On the tip of a toy fighting arm, two flat forks are clamped to a block by one screw. This part caps their upper ends and carries the fighter's eye. One is needed per kit, 20,000 a year.

Interfaces, from the screw's centre on the front face of the forks:
- Each fork is 2 mm thick, so the block's face lies 4 mm behind.
- Their ends are 9.5 mm wide, round, and reach 5.5 mm up. They stand turned 5° one way and 13° the other.
- The forks are flat to 22 mm from the screw, but from 17 mm down their front is sunk 0.4 mm between raised rims.
- The screw is a #10 (4.83 mm); its head is 9.4 mm across and 3.3 mm high.
- The eye is a 25 mm disc with a flat back, centred 9.5 mm below the screw and glued on after the screw is tight. It overlaps the screw's head and must not rock on it.
- The clamp must bear on the forks, not on the block.

The eye has to clear a screw head that stands 3.3 mm proud. A ring 8 mm across, centred 13 mm below the screw, rises 3.4 mm from the plate. The eye's back therefore rests on the ring, 0.1 mm over the head, and the glue has a firm seat.

The plate is 1.4 mm thick and runs down to 18 mm below the screw, inside the flat part of the forks. Its last 1 mm spans the hollow in the front fork and bears little; the rest presses evenly.

A skirt covers the top and sides of the forks' ends. It is 3.7 mm deep against 4 mm of fork, which leaves 0.3 mm to the block and puts the whole clamp on the forks. Inside it is 15.2 mm wide and open below, so both forks can stand at their angles.

It is injection moulded in ABS. Skirt and ring point opposite ways from the plate, so a straight tool parts at the face that bears on the forks.

The part in CadQuery (millimetres):

```python
"""Fork holder. A cap over the forks' stubs, with a seat that brings the eye level with the screw's head."""

import cadquery as cq

DRAFT = 0.6
PLAY = 0.1  # between the screw's head and the eye's back
FORK_T = 2
HOLDER_W, HOLDER_TOP, HOLDER_DROP, HOLDER_WALL = 18, 8, 17, 1.4
HOLDER_LIP_DROP = 3
SEAT_D = 8
CLEAR_D = 5
SCREW_HEAD_H = 3.3

SEAT_H = SCREW_HEAD_H + PLAY
CAP_Y = (HOLDER_TOP - HOLDER_LIP_DROP) / 2
SEAT_Y = SEAT_D / 2 - HOLDER_DROP

cap = cq.Sketch().rect(HOLDER_W, HOLDER_TOP + HOLDER_LIP_DROP).vertices().fillet(1)
opening = cq.Sketch().rect(HOLDER_W - 2 * HOLDER_WALL, 2 * HOLDER_TOP).vertices().fillet(0.5)


def lip(height):
    """A drafted wall around the cap's top and sides, open towards the seat."""
    inside = (
        cq.Workplane("XY", origin=(0, -HOLDER_WALL, 0))
        .placeSketch(opening)
        .extrude(height, taper=-DRAFT)
    )
    return (
        cq.Workplane("XY", origin=(0, CAP_Y, 0))
        .placeSketch(cap)
        .extrude(height, taper=DRAFT)
        .cut(inside)
    )


plate = (
    cq.Workplane("XY", origin=(0, CAP_Y, 0))
    .placeSketch(cap)
    .extrude(HOLDER_WALL)
    .union(
        cq.Workplane("XY", origin=(0, SEAT_Y / 2, 0))
        .slot2D(HOLDER_DROP - SEAT_D / 2 + SEAT_D + 2, SEAT_D + 2, 90)
        .extrude(HOLDER_WALL)
    )
)

seat_plane = cq.Workplane("XY", origin=(0, SEAT_Y, HOLDER_WALL))
seat = (
    seat_plane.circle(SEAT_D / 2)
    .extrude(SEAT_H, taper=DRAFT)
    .cut(
        cq.Workplane("XY", origin=(0, SEAT_Y, HOLDER_WALL))
        .circle(SEAT_D / 2 - HOLDER_WALL)
        .extrude(SEAT_H, taper=-DRAFT)
    )
)

holder = (
    plate.union(lip(0.3 - 2 * FORK_T))
    .union(lip(SEAT_H))
    .union(seat)
    .cut(cq.Workplane("XY").circle(CLEAR_D / 2).extrude(HOLDER_WALL))
)

result = holder
```
